Each drive wheel of an indoor robot is sprung on a trailing arm. One design must serve left and right; 100 are needed a year.

Datum: pivot axis, x backward, y up, robot level.
- Pivot: bush 16 mm outside and 25 mm long, in a fork 25.4 mm wide.
- Hub motor: axle at x 270, y −9.5; 20 mm pilot; four M5 screws on a 34 mm circle at 45°; 46 mm boss. The tyre's middle runs 50 mm outboard of the arm's.
- Spring seat: 40 mm across, at x 140, y 14, held by an M5 screw.
- Lifting screw: M6, from above at x 190. Turned down to lift the wheel, it reaches 34 mm below the arm's top, so it needs a way right through.
- Lock rod: M6 shoulder screw at x 230, y 0, from the inboard side; the rod runs 18.5 mm inboard of the arm's middle.
- Travel: 3.45° up; 4.8° down, where the arm rests on a plate edge at x 182, y −24.
- Tyre load 229 N running, and 655 N standing while the lock holds 500 N.

I mill the arm from 30 mm 6061 plate and face both sides, down to 25 mm, as wide as its bush. Plate of 25 mm, as rolled, can be several tenths too thick, and the fork leaves only 0.4 mm of play. The shape follows one side profile, and both main bores are reamed in the same set-up as the first face; the second face is milled parallel to the first. As the motor's boss seats on a face, this keeps axle and pivot parallel.

The underside is placed by the droop stop. Turned down 4.8°, it must lie on the plate edge, which puts it 8.7 mm below the pivot line. With the top at 14 mm, 22.7 mm of depth remains. Behind the plate edge the profile drops to y −33 to back the motor's boss.

With the lock holding, the moment at the spring screw is 655 × 0.130 − 500 × 0.090 = 40 N m. The section there, less the M5 hole, sees about 22 MPa in bending and 15 MPa in twist (655 × 0.050 + 500 × 0.0185 = 42 N m), far below yield.

The spring and lifting threads lie at mid-thickness, and the lock thread runs right through. So the same arm fits either side.

The model, in build123d:

```python
"""Swing arm."""

import math
from functools import cache
from typing import NamedTuple
from build123d import *

PITCH = {2: 0.4, 3: 0.5, 4: 0.7, 5: 0.8, 6: 1.0, 8: 1.25, 16: 1.5}
CLEAR = {3: 3.4, 4: 4.5, 5: 5.5, 6: 6.6, 8: 9.0}
BOTTOM_Z, BOTTOM_T = 62, 6
CHASSIS_Z = BOTTOM_Z + BOTTOM_T
WHEEL_WELL_Y = 88
WHEEL_D = 165
AXLE_PILOT, AXLE_PCD, AXLE_BOSS = 20, 34, 47
PIVOT_Y = -270
PIVOT_Z = 92
BUSH_D = 16
SWING_T = 25
SWING_H = 28
SWING_DOWN = 4.8
SPRING_Y = -130
LIFT_Y = -80
LOCK_Y = -40


class ShoulderScrew(NamedTuple):
    """Tightens on its own shoulder, not on what it holds."""
    size: int
    thread: float
    shoulder: float
    grip: float
    head: float
    height: float


ROD_SCREW = ShoulderScrew(6, 11, 8, 12, 13, 5.5)  # ISO 7379


class Bore(NamedTuple):
    """A drilled hole: its mouth, its way in, the finished diameter and the depth at that diameter."""
    at: tuple
    along: tuple
    d: float
    depth: float
    tapped: bool = False
    sink: float = 0
    reamed: bool = False

    @property
    def drill_d(self):
        return self.d - PITCH[self.d] if self.tapped else self.d

    @property
    def drill_depth(self):
        return self.depth + 3 * PITCH[self.d] if self.tapped else self.depth


def polar(r, angle):
    return r * math.cos(math.radians(angle)), r * math.sin(math.radians(angle))


def circle_of(count, pcd, start=0):
    return [polar(pcd / 2, start + k * 360 / count) for k in range(count)]


def tapped(points, z, size, depth, way=-1):
    return [Bore((x, y, z), (0, 0, way), size, depth, True) for x, y in points]


def tapped_through(points, thickness, size):
    return tapped(points, thickness, size, thickness + 2 * PITCH[size])


@cache
def drill_shape(bore):
    r, core = bore.d / 2, bore.drill_d / 2
    mouth = [(bore.sink / 2, -1), (bore.sink / 2, 0), (r, bore.sink / 2 - r)] if bore.sink else [(r, -1)]
    run_out = [(core, bore.depth), (core, bore.drill_depth)] if bore.tapped else []
    with BuildPart() as shape:
        with BuildSketch(Plane.XZ):
            Polygon((0, -1), *mouth, (r, bore.depth), *run_out, (0, bore.drill_depth + 0.6 * core), align=None)
        revolve(axis=Axis.Z)
    return shape.part


def drilled(bores):
    """Drills the part that is being built."""
    add([Plane(b.at, z_dir=b.along).location * drill_shape(b._replace(at=(), along=())) for b in bores], mode=Mode.SUBTRACT)


def pockets(points, d, z0, z1, mode=Mode.SUBTRACT):
    with Locations(*[(x, y, (z0 + z1) / 2) for x, y in points]):
        Cylinder(d / 2, abs(z1 - z0), mode=mode)


def rounded(corners):
    """The face within corners (x, y) or (x, y, radius)."""
    with BuildSketch() as face:
        Polygon(*[c[:2] for c in corners], align=None)
        for c in corners:
            if len(c) > 2:
                fillet(face.vertices().sort_by_distance((*c[:2], 0))[0], c[2])
    return face.sketch if face.sketch.face().normal_at().Z > 0 else Sketch([-face.sketch.face()])


AXLE = (-PIVOT_Y, WHEEL_D / 2 - PIVOT_Z)
AXLE_SCREWS = [(AXLE[0] + x, AXLE[1] + y) for x, y in circle_of(4, AXLE_PCD, 45)]
SWING_UNDER = Vector(-PIVOT_Y - WHEEL_WELL_Y, CHASSIS_Z - PIVOT_Z).rotate(Axis.Z, SWING_DOWN).Y
SWING_END, SWING_LOW = AXLE[0] + AXLE_BOSS / 2, AXLE[1] - AXLE_BOSS / 2
SWING_OUTLINE = [(-SWING_H / 2, SWING_H / 2, 13), (-SWING_H / 2, -SWING_H / 2, 13), (30, -SWING_H / 2, 20), (55, SWING_UNDER, 20), (AXLE[0] - 55, SWING_UNDER, 20),
                 (AXLE[0] - 20, SWING_LOW, 20), (SWING_END, SWING_LOW, 20), (SWING_END, SWING_H / 2, 20)]
SWING_BORES = [Bore((SPRING_Y - PIVOT_Y, SWING_H / 2, SWING_T / 2), (0, -1, 0), 5, 11, True),
               Bore((LIFT_Y - PIVOT_Y, SWING_UNDER, SWING_T / 2), (0, 1, 0), CLEAR[6], 10), Bore((LIFT_Y - PIVOT_Y, SWING_H / 2, SWING_T / 2), (0, -1, 0), 6, 16, True),
               *tapped_through([(LOCK_Y - PIVOT_Y, 0)], SWING_T, ROD_SCREW.size)]


@cache
def make_swing_arm():
    """x back from the pivot, y up; both sides take the same arm."""
    with BuildPart() as arm:
        extrude(rounded(SWING_OUTLINE), SWING_T)
        pockets([(0, 0)], BUSH_D, 0, SWING_T)
        pockets([AXLE], AXLE_PILOT, 0, SWING_T)
        pockets(AXLE_SCREWS, CLEAR[5], 0, SWING_T)
        drilled(SWING_BORES)
    return arm.part


result = make_swing_arm()
```
